An electric leg pushes a platform by a ball screw. This part is the moving tube between the screw's nut and the joint at the platform.

Datum: its lower face; z up the axis.
- Below, it sits on a flat slider. The nut's nose, M45 x 1.5, stands 18 mm up through that slider and holds the part.
- The 32 mm screw stands inside, and reaches z = 354 with the leg driven hard into its end buffer.
- On top comes a rod end, M30 x 2 with a 30 mm shank, whose shoulder lies at z = 417.
- Outside, it slides in a bronze bush of 56.08 mm bore and a 56 mm wiper, which is pushed on over the top.
- Stroke 300 mm, at 0.5 m/s; push and pull up to 18 kN.
- Grit may fall on it. Six a year.

Bush and wiper need a hard, smooth 56 mm surface. Hard-chromed hollow rod in shaft steel comes ground to f7, so only its ends and bore are left to turn.

From below, the 27 mm bore is opened to 34 mm for 360 mm. The screw keeps 1 mm all round and 6 mm at its end. Above that the small bore remains, which leaves metal for the M30 thread, 34 mm deep.

The M45 socket is 22 mm deep for an 18 mm nose, so the end face seats on the slider before the thread bottoms. Its wall is the weakest section: 56 mm outside and 45 inside give 873 mm², or 21 N/mm² at 18 kN.

The top 5 mm taper at about 20° to 52.4 mm, so the wiper's lip slides on uncut.

The part in CadQuery (millimetres):

```python
"""Leg ram. Cut from hard-chromed hollow rod, f7, and faced, with a 20 degree lead-in for the wiper."""

from math import cos, dist, radians, sin, tan
import cadquery as cq

PITCH = {30: 2, 45: 1.5}


def polar(r, angle, z=0):
    return (r * cos(radians(angle)), r * sin(radians(angle)), z)


LUG_H = 120
EYE_L = 60
TABLE_T = 40
TABLE_Z = 1120
PLATFORM_T = 25
FOOT_R, FOOT_SPREAD, FOOT_Z, HIP_R, HIP_SPREAD = 870, 10, 170, 480, 46
HIP_Z = TABLE_Z - TABLE_T - PLATFORM_T - LUG_H
LEG_L = dist(polar(FOOT_R, 270 - FOOT_SPREAD, FOOT_Z), polar(HIP_R, 270 - HIP_SPREAD, HIP_Z))
SLIDER_Z = (450, 470)
RAM_D = 56
BALL_SCREW_D = 32
NOSE_D = 45
NOSE_L = 18
RAM_BORE = 27
NOSE_SOCKET = (NOSE_L + 4, NOSE_L + 10)

length = LEG_L - EYE_L - SLIDER_Z[1]
nose_core_d = NOSE_D - PITCH[NOSE_D]
screw_bore_d, screw_bore_l = BALL_SCREW_D + 2, 360
tap_d, tap_l = 30, 34
# the core hole runs on for three pitches
core_d, core_l = tap_d - PITCH[tap_d], tap_l + 3 * PITCH[tap_d]
# drilled holes end in a 118 degree point
point = tan(radians(59))

result = (
    cq.Workplane("XZ")
    .polyline([
        # outside, from the nose end up
        (NOSE_D / 2, 0),
        (RAM_D / 2 - 0.5, 0),
        (RAM_D / 2, 0.5),
        (RAM_D / 2, length - 5),
        (RAM_D / 2 - 1.8, length),
        # tapped hole in the top
        (tap_d / 2, length),
        (tap_d / 2, length - tap_l),
        (core_d / 2, length - tap_l),
        (core_d / 2, length - core_l),
        (RAM_BORE / 2, length - core_l - (core_d - RAM_BORE) / 2 / point),
        # ball screw bore
        (RAM_BORE / 2, screw_bore_l + (screw_bore_d - RAM_BORE) / 2 / point),
        (screw_bore_d / 2, screw_bore_l),
        # nose socket
        (screw_bore_d / 2, NOSE_SOCKET[1]),
        (nose_core_d / 2, NOSE_SOCKET[1]),
        (nose_core_d / 2, NOSE_SOCKET[0]),
        (NOSE_D / 2, NOSE_SOCKET[0]),
    ])
    .close()
    .revolve(360, (0, 0, 0), (0, 1, 0))
)
```
